- Leads five thin wires, about 2.7 mm² together, through the middle of a robot's tool drive and keeps them off its spinning shaft.
- Datum: wrist centre; distances run along the tool's axis toward the tool.
- The tube stands still. Round it turns a hollow shaft of 6.8 mm bore at up to 6,000 rpm, then an output with a 6 mm hole.
- Inner end: pressed into a plastic seat of 4.5 mm, from 6 to 9.3 mm.
- Outer end: runs in a bearing 4 × 7 × 2.5, from 43.5 to 46 mm.
- A slip ring's rotor plugs in at 49 mm with a 2.9 mm stub. Two lugs, 1.2 mm wide and 2 mm long, must be kept from turning.
- 1,200 a year.

Everything must fit between the wires and a 6 mm hole. A bore of 3.2 mm gives 8 mm², of which the wires fill a third, so they lie loose. Outside I take 4.6 mm, which leaves 0.7 mm to the output's hole and 1.1 mm to the fast shaft.

That makes a wall of 0.7 mm over a length of 42.5 mm, so I want a stiff metal that doesn't rust: drawn tube of stainless 304.

At the outer end it is turned down to 3.99 mm, to slide into the bearing. The step lies 0.3 mm short of the bearing, so the tube doesn't push on it. At the inner end the full 4.6 mm presses into the 4.5 mm seat.

One slot across the end, 1.5 mm wide and 2 deep, takes both lugs with 0.3 mm of play. The tube is deburred afterwards, for the wires' sake.

The part in CadQuery (millimetres):

```python
"""Guide tube."""

import cadquery as cq

PRESS = 0.01
GUIDE_BORE, GUIDE_D, GUIDE_BEND, GUIDE_END, GUIDE_SLOT = 3.2, 4.6, 6, 48.5, (1.5, 2)
GUIDE_BEARING, GUIDE_BEARING_AT = (4, 7, 2.5), 43.5  # MR74, and its distance from the wrist centre

edge = 0.15
seat = GUIDE_BEARING[0] - PRESS
shoulder = GUIDE_BEARING_AT - 0.3
wide, deep = GUIDE_SLOT

tube = (
    cq.Workplane("XZ")
    .polyline([
        (GUIDE_BORE / 2, GUIDE_BEND),
        (GUIDE_D / 2 - edge, GUIDE_BEND),
        (GUIDE_D / 2, GUIDE_BEND + edge),
        (GUIDE_D / 2, shoulder),
        (seat / 2, shoulder),
        (seat / 2, GUIDE_END - edge),
        (seat / 2 - edge, GUIDE_END),
        (GUIDE_BORE / 2, GUIDE_END),
    ])
    .close()
    .revolve(360, (0, 0, 0), (0, 1, 0))
)

slot = (
    cq.Workplane("XY", origin=(0, 0, GUIDE_END - deep))
    .rect(2 * GUIDE_D, wide)
    .extrude(deep)
)

result = tube.cut(slot)
```
